This part joins a table's swinging beam to two taper bearings on an upright pin. Take the top face of the yoke's lower plate as height 0; the upper plate's underside is at 93.

The bearings are size 30206: cups 62 mm across and 14 mm wide, 17.25 mm overall. Their inner rings' backs lie at 3 and 91, facing outward. At those same heights a fixed sleeve rim below, 60 mm across, and a dust washer above must nearly close the part's ends, without rubbing. The washer's skirt will be made to fit round it.

The beam is a 60 mm square steel tube with 3 mm walls, centred at height 36, and ends at this part. A yoke post stands 47 mm from the pin's axis on the other side. The beam brings 1.9 kN m of bending and swings 15° each way. Quantity: 120 a year.

Since the beam must be welded on, I choose S235, turned from thick tube. Welding pulls a bore out of round, so both bearing seats are finished afterwards, the second clocked from the first.

The length is 87 mm, from 3.5 to 90.5, which leaves 0.5 mm of height to run in at each end. Under the washer that is the gap. Below, the 60 mm rim is smaller than the seat's 62 mm mouth, so the gap between their bevelled edges is about 1.8 mm; it faces down, and dust can't fall into it. Each seat is 16.75 mm deep. A cup pushed home on its shoulder then puts its inner ring's back 0.5 mm outside the housing.

The seats are 61.96 mm, a light press on 62. Between them the bore narrows to 54 mm, for shoulders 4 mm wide. The outside is 76 mm, 9 mm clear of the post, with 7 mm of wall round the cups. The rollers press square to their tapered tracks, along lines that meet the pin's axis about 14 mm outward from each cup's shoulder. These two points are about 81.5 mm apart, so each cup takes 1.9 kN m / 0.0815 m = 23 kN, or 27 MPa on 62 by 14 mm.

The model, in CadQuery:

```python
"""Kingpin housing, drawn with its lower end on z = 0; in place, that end is at height 3.5."""

import cadquery as cq

KING_TOP, KING_BOTTOM = 392, 299  # the faces between which the housing turns, measured from the floor; KING_BOTTOM is the brief's height 0
DUST_T = 2
TAPER_OD = 62
TAPER_T = 17.25
TAPER_BACKS = (KING_BOTTOM + 3, KING_TOP - DUST_T)
HOUSING_D, HOUSING_BORE, CUP_SEAT = 76, 54, TAPER_OD - 0.04
HOUSING_H = TAPER_BACKS[1] - TAPER_BACKS[0] - 1


out, seat, bore, deep, h = HOUSING_D / 2, CUP_SEAT / 2, HOUSING_BORE / 2, TAPER_T - 0.5, HOUSING_H
half = [(bore, deep), (seat, deep), (seat, 0.5), (seat + 0.5, 0), (out - 0.5, 0), (out, 0.5)]

result = (
    cq.Workplane("XZ")
    .polyline(half + [(r, h - z) for r, z in half[::-1]])
    .close()
    .revolve(360, (0, 0, 0), (0, 1, 0))
)
```
